Each folding arm of a spraying drone is locked open by a hand lever that works an over-centre link. Design the lever. Measure from its pivot, along the shut lever.

- Pivot: an M6 screw between two fixed bosses 44 mm apart.
- Link: 75 mm between centres, with an eye 13 mm across and 7.8 mm wide and a body 10 mm across flats. A 6 × 26 mm pin, knurled at one end, joins it to the lever at 100 mm. Shut, the link lies back toward the pivot and presses with 1.6 kN along a line 4.5 mm from it.
- The link turns 112° in the lever as the arm folds.
- Inside the shut lever: two ears on the arm hold the link's other end, 25 mm from the pivot. They are 19.2 mm across the pair and reach 19.5 mm above the catch's ledges. At 61 mm a sensor 8 mm across, which watches the link, reaches 3 mm above the ledges.
- Catch at 81 mm: ledges 9 mm to the arm's side of the pivot, jaws 26.6 mm apart, and a hook 23.2 mm above the ledges.
- A gloved hand opens it with at most 80 N.
- Used outdoors; 120,000 a year.

The link has to disappear inside the shut lever and swing out of it, so the lever is a channel, open toward the arm. At 120,000 a year that shape is a simple die casting in A380: it draws straight out, and only the two cross holes are reamed.

The channel is 43.6 mm wide at the pivot, to fill the gap between the bosses, and narrows to 26 mm for the catch and the hand. It is 23 mm deep, which just passes under the hook. The side walls are 3 mm. Each carries half the link's force on a 6 mm pin: 800 / (6 × 3) = 44 MPa. The back is 2.5 mm thick, which leaves 1 mm over the arm's ears.

Opening takes 1,600 × 0.0045 = 7.2 N m. The lever reaches 170 mm from the pivot, so a hand at 150 mm needs 48 N before friction. Toward its tip the grip gets shallower. Paint covers the casting.

The part in build123d (millimetres):

```python
"""Lock lever. A channel that lies along the arm, over the link.

The origin is the arm's hinge; the lever's pivot is at (35, -60). X runs toward the lever's tip, Y toward the arm.
"""

import math
from collections import namedtuple
from build123d import *

LEVER_PIVOT = (35, -60)
LEVER_PIN = (135, -58.5)
LEVER_RIM, LEVER_DEPTH, LEVER_HALF, GRIP_HALF = -51, 23, 21.8, 13
CUT, X, Y, Z = Mode.SUBTRACT, Vector(1, 0, 0), Vector(0, 1, 0), Vector(0, 0, 1)
Hole = namedtuple("Hole", "at along d depth kind", defaults=["drill"])  # kind: drill, ream, tap (through) or blind (tapped)
PITCH = {3: 0.5, 4: 0.7, 5: 0.8, 6: 1, 8: 1.25, 10: 1.5}


def plane(origin=(0, 0, 0), z=Z, x=None):
    z = Vector(z).normalized()
    x = Vector(x) if x is not None else (X if abs(z.X) < 0.9 else Y)
    return Plane(origin, x_dir=x - z * x.dot(z), z_dir=z)


def at(origin=(0, 0, 0), z=Z, x=None):
    return Location(plane(origin, z, x))


def outline(points, radius=0):
    """A polygon with round corners; a third number is that corner's own radius."""
    if sum(a[0] * b[1] - b[0] * a[1] for a, b in zip(points, [*points[1:], points[0]])) < 0:
        points = points[::-1]
    face = Face(Wire.make_polygon([p[:2] for p in points]))
    radii = {p[:2]: p[2] if len(p) > 2 else radius for p in points}
    for r in sorted(set(radii.values()) - {0}):
        face = face.fillet_2d(r, [v for v in face.vertices() if any(q == r and math.dist(p, (v.X, v.Y)) < 1e-5 for p, q in radii.items())])
    return face


def prism(shape, start, end, draft=0, on=Location()):
    """The shape drawn from one level to another, narrowing by the draft as it goes."""
    solid = Solid.extrude_taper(shape, Z * abs(end - start), draft) if draft else Solid.extrude(shape, Z * abs(end - start))
    return (solid if end > start else solid.mirror(Plane.XY)).moved(on * Pos(0, 0, start))


def spun(profile, on=Location()):
    """A profile of (radius, height) turned about Z."""
    return Solid.revolve(outline(profile).moved(Rot(90, 0, 0)), 360, Axis.Z).moved(on)


def turn(profile, on=Location(), mode=Mode.ADD):
    add(spun(profile, on), mode=mode)


def drill(holes):
    """Holes from a table; a blind thread's core hole runs on for three pitches."""
    for h in holes:
        r, core, end = h.d / 2, (h.d - PITCH.get(h.d, 0)) / 2, h.depth + 3 * PITCH.get(h.d, 0)
        tip = [(core, h.depth), (core, end), (0, end + 0.6 * core)] if h.kind == "blind" else [(0, h.depth)]
        turn([(0, -1), (r, -1), (r, h.depth), *tip], at(h.at, h.along), CUT)


ACROSS = Rot(90, 0, 0)
LEVER_HOLES = [Hole((*LEVER_PIVOT, LEVER_HALF), -Z, 6.1, 2 * LEVER_HALF + 1, "ream"), Hole((*LEVER_PIN, GRIP_HALF), -Z, 6, 2 * GRIP_HALF + 1, "ream")]
LEVER_FACE = Pos(0, LEVER_RIM, 0) * ACROSS


def lever_view(inset, start):
    half = [(start, LEVER_HALF - inset, 2), (74, LEVER_HALF - inset, 20), (100, GRIP_HALF - inset, 20), (205 - inset, GRIP_HALF - inset, 8 - inset)]
    return outline(half + [(x, -z, r) for x, z, r in half[::-1]])


def lever_plan(inset):
    back = LEVER_RIM - LEVER_DEPTH + inset
    return prism(outline([(0, -40), (0, back), (148, back, 30), (215, back + 13), (215, -40)]), -30, 30)


def lever_channel():
    return prism(lever_view(3, 10), 0, LEVER_DEPTH, 2, LEVER_FACE) & lever_plan(2.5)


machined = True

with BuildPart() as lever:
    add(prism(lever_view(0, 26), 0, LEVER_DEPTH + 1, 1.5, LEVER_FACE) & lever_plan(0))
    add(lever_channel(), mode=CUT)
    drill(LEVER_HOLES if machined else [])

result = lever.part
```
